- Tells a slotted photo sensor when a soldering iron's turning axis is at home.
- Datum: turning axis at x = y = 0; mounting face at z = 0, facing up.
- Mounting face: x = 12 to 30, y = 6 to 13, with M3 threads at (16, 9.5) and (25, 9.5). It turns with the iron.
- At home, the sensor lies 32° from +x toward +y. Its slot is open from radius 35.5 to 44.5 mm and from z = -0.5 to 4.5. The fork is 6.5 mm wide along the circle.
- The iron, with this face, can rise 3 mm at any time. The flag must neither touch the fork nor leave the slot.
- The iron's handle, Ø17, stands on the axis.
- Turns at up to 600°/s; no load but its own inertia.
- One per robot, 300 robots a year.

The slot is 5 mm high and the iron floats by 3 mm, so 2 mm remain for the flag and its clearances. A flat 1 mm sheet fits: it has 0.5 mm below it at rest and 0.5 mm above it when the iron is fully raised. A bent blade would spend that margin on its folding error.

The blade points at 32° and ends at radius 42. It enters the slot by 6.5 mm and stops 2.5 mm short of its floor. It is 6 mm wide, nearly the width of the fork. At that radius one degree is 0.73 mm of edge movement.

The foot covers the mounting face and stays more than 4 mm clear of the handle. Two M3 screws fix the angle, and their heads end inside radius 30, clear of the fork. The flag is laser-cut from DC01, tumbled and zinc-plated.

CAD program (CadQuery, mm):

```python
"""R flag."""

import math
import cadquery as cq

CLEAR = {3: 3.4, 4: 4.5, 5: 5.5, 6: 6.6}  # ISO 273 medium
THIN_SHEET = 1
R_HOME = 58


def polar(radius, angle, centre=(0, 0)):
    return (centre[0] + radius * math.cos(math.radians(angle)), centre[1] + radius * math.sin(math.radians(angle)))


LUG_END = 30
ARC_REAR = 6
R_FLAG_SCREWS = [(16, 9.5), (25, 9.5)]

blade = lambda r, side: polar(side, 180 - R_HOME, polar(r, 90 - R_HOME))
flag = (
    cq.Workplane("XY")
    .polyline([(12, ARC_REAR - 0.5), (LUG_END, ARC_REAR - 0.5), (LUG_END, 15), blade(42, -3), blade(42, 3), (21, 16), (12, 14)])
    .close()
    .extrude(THIN_SHEET)
    .edges("|Z")
    .edges("<X or <Y")
    .fillet(1)
    .faces(">Z")
    .workplane(origin=(0, 0, 0))
    .pushPoints(R_FLAG_SCREWS)
    .hole(CLEAR[3])
)

result = flag
```
